Design the disc that carries 24 pots in a tool magazine; 300 a year. Datum: its axis, back face and one pot; angles run anticlockwise, seen from the front.

- Pots: each hangs on a pin Ø12 x 96, at radius 435 and 15 mm from the back face. Its 50 mm lug needs free space from 22 mm inside the pin outward. Pots must come off singly.
- Back: a steel indexing ring, Ø624, with twelve M8 every 30° from 20° on Ø560, and Ø8 dowels at 35° and 215°.
- Six Ø20 roller studs, located by that ring, at radius 224, every 60° from 0°. Beside each, at radius 186, a pad with two M6, 26 apart. M8 signal bolt: radius 186, -60°.
- Front: a running plate, radius 248 to 320 and 3.04 thick, its face at 21 mm.

One pin can pull forward with 1.3 kN. Keep the disc light.

The disc must be light, and it joins thick seats at three radii, so I cast it in A356 and machine the working faces. A sand mould suits 300 a year.

The rim is 21 mm thick from radius 390 to 453, where the pins need depth. The ring under the running plate is 18 mm, and the web between them only 12 mm. Six 12 mm lugs reach inward for roller studs and pads.

Each pot gets a notch 50.4 mm wide, 0.2 mm clear of the lug on each side, starting 27 mm inside the pin. The pin lies in a groove 12.02 mm wide and 12 mm deep, cut from the front. It ends flush with the face, so a 30 x 3 washer on an M8 screw between two pots can hold both neighbouring pins; a plain M8 washer, Ø16, would miss them by 1.3 mm. A pot then comes out forwards after two screws. These also free one end of each neighbour's pin, and the one washer left there grips only 5.7 mm of it, which can't hold 1.3 kN at the pin's middle: take the tools out of this pot and both its neighbours first, for its own pin too hangs on one washer once the first screw is out.

The stud holes are Ø20.5, loose on purpose, since the steel ring locates the rollers. The running plate is held by six M5 on Ø620.

The model, in CadQuery:

```python
"""Tool disc. Its axis is z, with a pot on +x; the back face lies at z = 110 and the front at z = 131."""

from math import cos, hypot, radians, sin
import cadquery as cq


def polar(r, angle, centre=(0, 0)):
    return centre[0] + r * cos(radians(angle)), centre[1] + r * sin(radians(angle))


def bolt_circle(d, count, start=0, centre=(0, 0)):
    return [polar(d / 2, start + 360 * k / count, centre) for k in range(count)]


PITCH = {3: 0.5, 4: 0.7, 5: 0.8, 6: 1, 8: 1.25, 10: 1.5, 12: 1.75, 16: 2, 20: 2.5}
DRAFT = 1.5
ROOT_R = 4
SHEET = 3.04
TRACK_RING = (182, 198)
TRACK_PLAY = 0.08
POTS = 24
PIVOT_R = 435
STATION = 360 / POTS
LUG_WIDTH = 50
PIVOT_D = 12
PIVOT_LENGTH = 96
DISC_Y, DISC_WEB, DISC_BORE_R, DISC_LUG = (110, 131), 12, 245, 12
DISC_RIM_R, DISC_LUG_HALF, DISC_STOCK, RING_SEAT_Y = (390, PIVOT_R + 18), 30, 3, DISC_Y[1] - SHEET
DISC_NOTCH, PIN_SEAT = ((-27, 40), (-LUG_WIDTH / 2 - 0.2, LUG_WIDTH / 2 + 0.2), 5), (PIVOT_D + 0.02, PIVOT_LENGTH + 4, 3)
DISC_ROLLER, DISC_LUG_ANGLES = (52, 24, 20, 40), range(0, 360, 60)  # roller diameter and width, stud diameter and length
DISC_ROLLERS, DISC_STUD_HOLE = [polar(TRACK_RING[1] + DISC_ROLLER[0] / 2 + TRACK_PLAY, a) for a in DISC_LUG_ANGLES], 20.5
PAD_R = 186
PAD_SCREWS = bolt_circle(26, 2, 90)
DISC_PAD_SCREWS = [polar(y, a + 90, polar(PAD_R, a)) for a in DISC_LUG_ANGLES for _, y in PAD_SCREWS]
HOME_ANGLE = 60
HOME_DOG = polar(PAD_R, -HOME_ANGLE)
RING_PLATE_R = (DISC_BORE_R + DISC_STOCK, 320)
RING_PLATE_SCREWS = bolt_circle(620, 6, 30)
CLAMP_SCREWS = bolt_circle(2 * PIVOT_R / cos(radians(STATION / 2)), POTS, STATION / 2 - 90)
INDEX_ANGLE = 160
GENEVA_START = STATION / 2 - INDEX_ANGLE
GENEVA_SCREWS, GENEVA_DOWELS = (bolt_circle(560, count, GENEVA_START + side * STATION / 2) for count, side in ((POTS // 2, -1), (2, 1)))  # in the indexing ring's teeth
RING_PLATE_TAP = (5, 11)


def panel(u, v, radius, z, height):
    """A plate with rounded corners, standing on z."""
    return (
        cq.Workplane(origin=(sum(u) / 2, sum(v) / 2, z))
        .box(u[1] - u[0], v[1] - v[0], height, centered=(True, True, False))
        .edges("|Z").fillet(radius)
    )


def around(body, count, r=0):
    """Copies of a body, turned about the disc's axis."""
    shape = body.val()
    return cq.Workplane().polarArray(r, 0, 360, count).eachpoint(lambda place: shape.moved(place))


def holes(z, points, d, depth):
    return cq.Workplane(origin=(0, 0, z)).pushPoints(points).circle(d / 2).extrude(depth)


def disc_casting():  # it parts at the web's plain side, the back
    (rim, tip), web, shoulder = DISC_RIM_R, DISC_Y[0] + DISC_WEB, RING_PLATE_R[1]
    parting, high = DISC_Y[0] - DISC_STOCK, DISC_Y[1] + DISC_STOCK
    profile = [
        (DISC_BORE_R, parting), (tip + DISC_STOCK + 1, parting), (tip + DISC_STOCK, high), (rim, high), (rim - 4, web), (shoulder + 3, web),
        (shoulder, RING_SEAT_Y + DISC_STOCK), (DISC_BORE_R + 1, RING_SEAT_Y + DISC_STOCK), (DISC_BORE_R, parting),
    ]
    section = cq.Sketch().polygon(profile).vertices(">>Y[1]").fillet(ROOT_R).reset()
    disc = cq.Workplane("XZ").placeSketch(section).revolve(360, (0, 0, 0), (0, 1, 0))

    inner, outer = PAD_R - 14, DISC_BORE_R + 20
    lug_outline = cq.Sketch().rect(outer - inner, 2 * DISC_LUG_HALF).vertices().fillet(10).reset()
    lug = (
        cq.Workplane(origin=((inner + outer) / 2, 0, parting))
        .placeSketch(lug_outline)
        .extrude(DISC_LUG + 2 * DISC_STOCK, taper=DRAFT)
    )
    disc = disc.union(around(lug, len(DISC_LUG_ANGLES)))

    def at_lug_root(edge):
        centre = edge.Center()
        return parting + 1 < centre.z < parting + DISC_LUG + 2 * DISC_STOCK - 1 and abs(hypot(centre.x, centre.y) - DISC_BORE_R) < 2

    return disc.edges().filter(at_lug_root).fillet(ROOT_R)  # where the lugs' sides meet the bore


def make_tool_disc():
    (back, face), (rim, outside), bore = DISC_Y, DISC_RIM_R, DISC_BORE_R + DISC_STOCK
    machined = (
        cq.Workplane("XZ")
        .polyline([(0, back), (outside, back), (outside, face), (rim - 20, face), (rim - 20, RING_SEAT_Y), (bore, RING_SEAT_Y), (bore, back + DISC_LUG),
                   (0, back + DISC_LUG)])
        .close()
        .revolve(360, (0, 0, 0), (0, 1, 0))
    )
    notch = panel(*DISC_NOTCH, back, face - back)
    width, length, radius = PIN_SEAT
    pin_seat = panel((-width / 2, width / 2), (-length / 2, length / 2), radius, face - PIVOT_D, PIVOT_D)
    tap_d, tap_depth = RING_PLATE_TAP
    pitch = PITCH[tap_d]
    return (
        disc_casting()
        .intersect(machined)
        .cut(around(notch, POTS, PIVOT_R))
        .cut(around(pin_seat, POTS, PIVOT_R))
        .cut(holes(back, [*CLAMP_SCREWS, *GENEVA_SCREWS, *GENEVA_DOWELS, HOME_DOG], 8, face - back))
        .cut(holes(back, DISC_ROLLERS, DISC_STUD_HOLE, DISC_LUG))
        .cut(holes(back, DISC_PAD_SCREWS, 6, DISC_LUG))
        .cut(holes(RING_SEAT_Y, RING_PLATE_SCREWS, tap_d, -tap_depth))
        .cut(holes(RING_SEAT_Y, RING_PLATE_SCREWS, round(tap_d - pitch, 1), -(tap_depth + 2.5 * pitch)))
    )


result = make_tool_disc()
```
